Floor of a tilting control box that carries about 1 kg of mains and 24 V electrics. Datum: spindle axis and floor underside; x right, y rear, mm.

- Room: x ±115.5, y -101 to 136.5.
- Guard tube, 48 bore, on the axis; tube stock passes through.
- Supply unit: M3 screws from below at (-84.5, 81.5), (-6.5, 81.5).
- Circuit board: 4.2 mm clinch standoffs at x 57 and 105, y 18 and 118.
- Mains socket: M3 at (-101, 12), (-59, 12).
- Rear face, 55 up: 16 mm cord gland at x 36, pedal socket at x 85, M4 earth screws at x 61 and -82.
- Side covers: M3, 15 up, at y -60 and 5. Rear cover: M3, 15 up at the sides at y 110, and 37 up at the rear at x ±103.
- Up to 90 W of heat leaves by the box's walls and by rising air.
- Cords get tugged. 400 a year.

Covers come off for service, so their screws need lasting threads. In 3 mm S235 an M3 thread has six turns, and the sheet is tapped directly without nuts. The same thickness holds the standoffs and the tugs on the cords, and gives the earth screws solid metal.

The blank is laser-cut and folded three times. Two side rims, 22 mm high, carry threads for the covers and stiffen the floor. The rear wall rises to 79 mm, enough for the entries at 55 mm and their nuts. The rims stop 7.5 mm short of the wall, and the wall is narrower than the floor, so the bends don't run into each other. The two standoff holes at x 105 are too near a bend to be cut to size in the blank: their edges lie 2.4 mm from where the rim's bend starts, 3.6 mm less than the usual two sheet thicknesses, and folding can pull them out of round. So these two are laser-cut at 3 mm, and drilled to 4.2 mm after folding, before the standoffs are pressed in. The model shows the finished tray, with all four at 4.2 mm; a cutting file unfolded from it needs these two set to 3 mm.

Air enters through 20 slots, 4 x 44 mm, across the front of the floor; 4 mm keeps fingers out. The supply's two holes are 3.8 mm, for clearance. The 48 mm hole continues the guard tube's bore.

The model, in build123d:

```python
"""Tray. The floor, with a rim on each side and the low rear wall that carries the connectors."""

from build123d import *

SHEET = 1.5
COVER_HOLE = 3.8
CLINCH_HOLE = 4.2  # finished size; the two at x 105 are cut at 3 in the blank, and drilled after folding
TRAY_T, TRAY_R = 3, 3
BOX_X = 117
BOX_BACK = 138
BOX_BOTTOM = 123
DECK_X = BOX_X - SHEET
DECK_BACK = BOX_BACK - SHEET
TRAY_FRONT = -101
WALL_TOP, WALL_SCREW_X, WALL_SCREW_Z = 202, 103, 160
RIM_H, RIM_Y, RIM_SCREW_Z, RIM_SCREWS_Y = 22, (-86, 126), 138, (-60, 5, 110)
VENT_W = 4
VENT_L = 44
VENT_PITCH = 10
INLETS = 20
INLET_Y = -62
GUARD_D = 51
GUARD_WALL = 1.5
ENTRY_Z, ENTRY_HOLE, GLAND_X, SOCKET_X = 178, 16.5, 36, 85
EARTH_X = (61, -82)
SUPPLY_AT = (-29.5, 81.5)
SUPPLY_SCREWS = (-55, 23)
COUPLER_AT = (-80, 12)
COUPLER_SCREW_X = 21
BOARD_AT = (81, 68)
BOARD_HOLES = (48, 100)
CLEAR = {3: 3.4, 4: 4.5, 6: 6.6}


def at(origin, z=(0, 0, 1), x=None):
    return Plane(origin, x_dir=x, z_dir=z).location


def outline(*corners, plane=Plane.XY):
    """A closed sketch. A third number at a corner is its chamfer or, if negative, its radius."""
    with BuildSketch(plane) as sketch:
        with BuildLine():
            Polyline(*[c[:2] for c in corners], close=True)
        make_face()
        for u, v, size in (c for c in corners if len(c) == 3):
            corner = sketch.vertices().sort_by_distance((u, v, 0))[0]
            chamfer(corner, size) if size > 0 else fillet(corner, -size)
    return sketch.sketch


def channel(width, height, t, r, plane):
    """The section of a bent U that stands on its web."""
    half = width / 2
    return outline((-half, height), (-half, 0, -r - t), (half, 0, -r - t), (half, height),
                   (half - t, height), (half - t, t, -r), (t - half, t, -r), (t - half, height), plane=plane)


COUPLER_SCREWS = [(COUPLER_AT[0] + i * COUPLER_SCREW_X, COUPLER_AT[1]) for i in (-1, 1)]
BOARD_SCREWS = [(BOARD_AT[0] + i * BOARD_HOLES[0] / 2, BOARD_AT[1] + j * BOARD_HOLES[1] / 2) for i in (-1, 1) for j in (-1, 1)]
SUPPLY_HOLES = [(SUPPLY_AT[0] + x, SUPPLY_AT[1]) for x in SUPPLY_SCREWS]

wall_h = WALL_TOP - BOX_BOTTOM
with BuildPart() as tray:
    extrude(channel(2 * DECK_X, RIM_H, TRAY_T, TRAY_R, Plane.XZ.offset(-RIM_Y[0])), RIM_Y[1] - RIM_Y[0], dir=(0, 1, 0))
    extrude(outline((TRAY_FRONT, 0), (DECK_BACK, 0, -TRAY_R - TRAY_T), (DECK_BACK, wall_h), (DECK_BACK - TRAY_T, wall_h),
                    (DECK_BACK - TRAY_T, TRAY_T, -TRAY_R), (TRAY_FRONT, TRAY_T), plane=Plane.YZ), DECK_X - TRAY_T - TRAY_R, both=True)
    with Locations(*[at((0, y, RIM_SCREW_Z - BOX_BOTTOM), (1, 0, 0)) for y in RIM_SCREWS_Y]):
        Hole(3 / 2)
    with BuildSketch():
        Circle(GUARD_D / 2 - GUARD_WALL)
        for places, d in ((COUPLER_SCREWS, 3), (BOARD_SCREWS, CLINCH_HOLE), (SUPPLY_HOLES, COVER_HOLE)):
            with Locations(*places):
                Circle(d / 2)
        with Locations((0, INLET_Y)), GridLocations(VENT_PITCH, 0, INLETS, 1):
            SlotOverall(VENT_L, VENT_W, rotation=90)
    extrude(amount=TRAY_T, mode=Mode.SUBTRACT)
    with BuildSketch(Plane.XZ.offset(-DECK_BACK)):
        for x, d in ((GLAND_X, ENTRY_HOLE), (SOCKET_X, ENTRY_HOLE), *[(x, CLEAR[4]) for x in EARTH_X]):
            with Locations((x, ENTRY_Z - BOX_BOTTOM)):
                Circle(d / 2)
        with Locations(*[(i * WALL_SCREW_X, WALL_SCREW_Z - BOX_BOTTOM) for i in (-1, 1)]):
            Circle(3 / 2)
    extrude(amount=TRAY_T, mode=Mode.SUBTRACT)

result = tray.part
```
